A pair of these steadies the helicopter's tail boom from below, one on each side. Ten a year.

Each runs from a bolt on the frame to a bolt under the boom. From the frame's bolt point, the other lies 528 mm rearward, 26 mm up and 35.5 mm inward. Separate end eyes will be glued on and bored to suit whatever you choose. Their socket floors lie 12 mm from the bolt points, and each grips 16 mm of length. Leave up to 1 mm in all for glue and tolerance.

When someone lifts the machine by its tail, a brace may see up to 500 N of pull. A 20 N knock from the side pushes one of them with 150 N. Weight this far back upsets the balance.

Between bolt points it is √(528² + 26² + 35.5²) = 530 mm. Less two socket floors of 12 and 1 mm for glue, the piece is 505 mm long.

Push decides the section, because a slim strut buckles long before it crushes. A 6061 tube of 8 mm with a 1 mm wall has a second moment of 137 mm⁴. With hinged ends it buckles at π² × 69,000 × 137 / 530² = 333 N, twice the 150 N asked. A 6 mm tube with the same wall would buckle at about 120 N.

Pull is easy: 500 N on 22 mm² is 23 MPa.

The tube weighs 30 g. Since the eyes are glued on, it needs no holes, threads or flattened ends, and is simply sawn from stock.

CAD program (build123d, mm):

```python
"""Brace."""

from build123d import *

HALF, PLATE_T = 32, 3  # half the width between the side plates
SIDE = HALF + PLATE_T
RAIL_T = 2
RAIL_SCREW_Z = 130
RAIL_BOLTS_Y = (120, 214)
TUBE_Z = 176
CLAMP_PINCH_Z = -20
CLAMP_LUG = 7.5
TAIL_CLAMPS_Y = (742, 802)
BRACE_D, BRACE_EYE_T, BRACE_SOCKET, BRACE_SPACER = 8, 12, 12, 6
BRACE_FOOT = Vector(SIDE + RAIL_T + BRACE_SPACER + BRACE_EYE_T / 2, RAIL_BOLTS_Y[1], RAIL_SCREW_Z)
BRACE_HEAD = Vector(CLAMP_LUG + BRACE_EYE_T / 2, TAIL_CLAMPS_Y[0], TUBE_Z + CLAMP_PINCH_Z)
BRACE_RUN = BRACE_HEAD - BRACE_FOOT
UP = (Align.CENTER, Align.CENTER, Align.MIN)
CUT = Mode.SUBTRACT
d = BRACE_D
bore = BRACE_D - 2
length = round(BRACE_RUN.length) - 2 * BRACE_SOCKET - 1

with BuildPart() as piece:
    Cylinder(d / 2, length, align=UP)
    Cylinder(bore / 2, length, align=UP, mode=CUT)

result = piece.part
```
